Two cable bundles, Ø13 and Ø10, must be held to the turning part of a robot's base while the loop below them rolls through ±170°. Take the clamp screw as datum. The bundles run crosswise 10 mm above it (Ø13) and 10 mm below it (Ø10). A bought nylon half shell, 38 × 20 × 11, closes over them with one M5 × 16 screw, whose head bears 6 mm above the shell's open face. The turning part offers a flat, 28 wide, from 11 to 45 mm above the datum, with M5 threads at 26 and 38. Below the flat, a reducer's flange stands 2 mm behind the mounting plane. The place is dry and indoors; make 300 a year.

The clamp point lies below the only face that can hold it, so the piece hangs: two screws at the top, half a clamp at the bottom. Making both in one block saves a bracket and a joint.

It is milled from 6061, lying on its side, so that one contour cut gives the outline and both cable grooves. The block is 63 × 20 × 11 mm, as wide and as thick as the nylon half that it meets.

The grooves are half rounds of Ø12.4 and Ø9.4, each 0.6 under its bundle, so the closed clamp grips. Under the larger groove 4.8 mm of metal is left. The four edges where the grooves end, at both sides of the block, are rounded to 1 mm, because the rolling loop would chafe the bundles on sharp ones. That leaves 18 of the 20 mm to grip. A corner-rounding cutter runs round the grooves on one side, and on the other when the block is turned over.

The clamp screw has its M5 thread in the block itself. Its tip stays 1 mm inside the back, clear of the reducer's flange. Two Ø5.5 holes at 26 and 38 mm take the hanging screws.

CAD program (build123d, mm):

```python
"""Clamp hanger. The inner half of the upper harness clamp. It hangs from the flat on the turning part, down to where a driver reaches the clamp's screw. The origin is on that screw's axis, in the mounting plane; x points up, and z out toward the nylon half."""

import math
from collections import namedtuple
from build123d import *

LEAD_IN = 0.5  # chamfer at seats and spigots
RING_LEAD = (2, 30)  # length and angle of the lead-in of a seat that an O-ring enters
DRILL_POINT = 140
PITCH = {3: 0.5, 4: 0.7, 5: 0.8, 6: 1, 8: 1.25, 10: 1.5, 12: 1.75, 16: 2, 25: 1.5}
CLEAR = {3: 3.4, 4: 4.5, 5: 5.5, 6: 6.6, 8: 9, 10: 11, 12: 13.5, 16: 18}
SUNK_HEAD = 2.24  # ISO 10642: head over thread
CENTRE = [(0, 0)]
HARNESS = ((13, 10, -14), (10, -10, -30))  # power and signal bundle: diameter, height above the clamp's screw, and a value that this part doesn't use
CLAMP = (38, 20, 11)
CLAMP_BITE = 0.6
CLAMP_EDGE = 1  # radius where the grooves end, so that the rolling loop doesn't chafe the bundles
HANGER_SCREWS, HANGER_TOP = [(26, 0), (38, 0)], 44  # above the clamp's screw


def outline(points):
    """A polygon through (u, v) or (u, v, corner radius)."""
    ends = []
    for before, here, after in zip(points[-1:] + points[:-1], points, points[1:] + points[:1]):
        p, r = Vector(*here[:2]), here[2] if len(here) > 2 else 0
        a, b = (Vector(*before[:2]) - p).normalized(), (Vector(*after[:2]) - p).normalized()
        half = math.acos(a.dot(b)) / 2
        ends.append((p + a * (r / math.tan(half)), p + (a + b).normalized() * (r / math.sin(half) - r), p + b * (r / math.tan(half))) if r else (p, None, p))
    return closed(ends)


def closed(ends):
    """A face from corners (start, middle of the arc or None, end), with straight lines between them."""
    edges = []
    for (first, middle, last), (following, _, _) in zip(ends, ends[1:] + ends[:1]):
        gap = (following - last).length > 1e-3
        if middle is not None:
            edges.append(Edge.make_three_point_arc(first, middle, last if gap else following))
        if gap:
            edges.append(Edge.make_line(last, following))
    face = Face(Wire(edges))
    return face if face.normal_at().Z > 0 else -face


def disc(d, at=(0, 0)):
    return Face(Wire.make_circle(d / 2, Plane((*at, 0))))


def turned(points, plane=Plane.XY):
    """A solid of revolution about the plane's normal, from (r, z) or (r, z, corner radius)."""
    return Solid.revolve(Plane.XZ * outline(points), 360, Axis.Z).transform_shape(plane.reverse_transform)


def remove(*solids):
    add(list(solids), mode=Mode.SUBTRACT)


def spots(plane, height, way, at=CENTRE):
    """Places on a face at that height over the plane; their z points out of the metal, along the plane's normal (1) or against it (-1)."""
    return [Plane(plane.from_local_coords((u, v, height)), plane.x_dir, plane.z_dir * way).location for u, v in at]


def on_z(z, way, at=CENTRE):
    return spots(Plane.XY, z, way, at)


Holes = namedtuple("Holes", "kind at d depth above fine point", defaults=[0, None, DRILL_POINT])


def pitch_of(holes):
    return holes.fine or PITCH[holes.d]


def core_depth(holes):
    return holes.depth + 3 * pitch_of(holes)


def point_length(d, angle=DRILL_POINT):
    return d / 2 / math.tan(math.radians(angle / 2))


def drill(*groups):
    """Cuts groups of holes in the part that is being built."""
    tools = []
    for holes in groups:
        r, top = holes.d / 2, holes.above + 0.5
        profile = [(0, top), (r, top), (r, -holes.depth), (0, -holes.depth)]
        if holes.kind == "seat":
            profile[1:2] = [(r + LEAD_IN + top, top), (r, -LEAD_IN)] if not holes.above else [(r + LEAD_IN, top), (r + LEAD_IN, 0), (r, -LEAD_IN)]
        if holes.kind == "ring seat":
            profile[1:2] = [(r + (RING_LEAD[0] + top) * math.tan(math.radians(RING_LEAD[1])), top), (r, -RING_LEAD[0])]
        if holes.kind == "sunk":
            bore = CLEAR[holes.d] / 2
            profile[1:3] = [(SUNK_HEAD * r + top, top), (bore, bore - SUNK_HEAD * r), (bore, -holes.depth)]
        if holes.kind == "tap":
            core = r - pitch_of(holes) / 2
            profile[3:] = [(core, -holes.depth), (core, -core_depth(holes)), (0, -core_depth(holes) - point_length(2 * core))]
        if holes.kind == "ream":
            profile[3] = (0, -holes.depth - point_length(holes.d, holes.point))
        tool = turned(profile)
        tools += [tool.moved(place) for place in holes.at]
    remove(*tools)


HANGER_HOLES = Holes("drill", on_z(CLAMP[2], 1, HANGER_SCREWS), CLEAR[5], CLAMP[2])
HANGER_CLAMP_TAP = Holes("tap through", on_z(CLAMP[2], 1), 5, CLAMP[2])


def clamp_section(top):
    """Half of a twin clamp, from its back to the middle of the bundles; it reaches to u = top."""
    length, _, h = CLAMP
    with BuildSketch() as section:
        add(outline([(-length / 2, 0), (top, 0), (top, h), (-length / 2, h)]))
        remove(*(disc(d - CLAMP_BITE, (u, h)) for d, u, _ in HARNESS))
    return section.face()


with BuildPart() as hanger:
    extrude(Plane.XZ * clamp_section(HANGER_TOP), CLAMP[1] / 2, both=True)
    fillet(hanger.edges().filter_by(GeomType.CIRCLE), CLAMP_EDGE)  # before the holes are drilled, only the grooves' ends are round
    drill(HANGER_HOLES, HANGER_CLAMP_TAP)

result = hanger.part
```
